You have the centre leg of a three-limb transformer core, 500 a year. It joins two yokes whose centre lines are 1050 mm apart. The yokes are 190 high, leave a window of 860, and will copy whatever sheet widths and joint you choose.

The leg stands in a coil tube of 206 bore, flattened at the front to 95.1 from the axis. Wedges bear on the leg at 95 from the axis on both sides and at the back. The winding gives 10.5 V a turn at 50 Hz, and flux density should stay between 1.6 and 1.75 T, with the lowest no-load loss we can get. The steel sits in hot oil and is clamped only at the yokes. Sheets scatter in thickness, so allow 4% of air in the stack.

At 1.7 T, 10.5 V needs 10.5 / (4.44 x 50 x 1.7) = 278 cm² of steel. A square that fits the round tube is too small, so I step the stack: six sheet widths from 190 down to 60, within a 200 circle. That is 287 cm² gross and 276 net, or 1.71 T. The overall 190 x 190 gives the wedges their faces and clears the flat.

Grain-oriented steel, 0.27 thick, carries flux well only along its rolling direction. Both ends are therefore cut at 45° to a point on the yoke's centre line, so the flux turns at the joint and not across the grain. Successive books of sheets are by turns 5 longer and 5 shorter at each end, so limb and yoke overlap by 10 and no straight gap crosses the core. Each book is two sheets, 0.54 of steel, in leg and yokes alike, so every sheet has a lap on one of its faces. Books 4 to 30 thick would be quicker to lay but too coarse for a low loss: most sheets would lie far from a lap, and their flux would have to cross the butt gap. All the long books but the middle one are drawn 0.02 thinner than their places. That is the 4% of air, spread through the stack, and it lets them enter between the yoke's books despite the scatter. The strips are sheared to length and stacked.

The part in CadQuery (millimetres):

```python
"""Middle limb."""

import cadquery as cq

PACKETS = [(190, 60), (175, 96), (155, 126), (130, 150), (100, 172), (60, 190)]  # sheet width, stack up to that step
CORE_W = PACKETS[0][0]
STEP_LAP = 10  # how far neighbouring books of sheets overlap at a joint
LAP_PLAY = 0.0225  # on each side of a lap; over the whole stack it comes to the 4% of air between the sheets
BOOK_T = 2 * 0.27 + LAP_PLAY  # two sheets and their air; each packet takes the nearest whole number of books
WINDOW_H = 860
LIMB_L = WINDOW_H + CORE_W


def stepped(sheet, lapping=STEP_LAP / 2):
    """A stack of packets; sheet(h, s) gives the outline of a sheet that is 2 h wide, with its mitres shifted by s into the yoke.

    The shift changes sides from book to book, so that limbs and yokes interlock. The books that are shifted by lapping stand out
    and go between those of the other piece with play"""
    laid, shift = -BOOK_T / 2, STEP_LAP / 2  # the middle book lies half on each side of the mirror's plane
    part = cq.Workplane("XZ")
    for width, stack in PACKETS:
        books = round((stack / 2 - laid) / BOOK_T)
        book, inner = (stack / 2 - laid) / books, max(laid, 0)
        part = part.union(
            cq.Workplane("XZ", origin=(0, -inner, 0)).polyline(sheet(width / 2, -lapping)).close().extrude(stack / 2 - inner)
        )
        long_books = cq.Workplane("XZ")
        for _ in range(books):
            if shift == lapping:
                start = max(laid + LAP_PLAY, 0)
                long_books.add(
                    cq.Workplane("XZ", origin=(0, -start, 0))
                    .polyline(sheet(width / 2, shift))
                    .close()
                    .extrude(laid + book - start)
                )
            laid, shift = laid + book, -shift
        part = part.union(long_books)
    return part.mirror("XZ", union=True)


z = LIMB_L / 2

result = stepped(lambda h, s: [(0, -z - s), (h, h - z - s), (h, z + s - h), (0, z + s), (-h, z + s - h), (-h, h - z - s)])
```
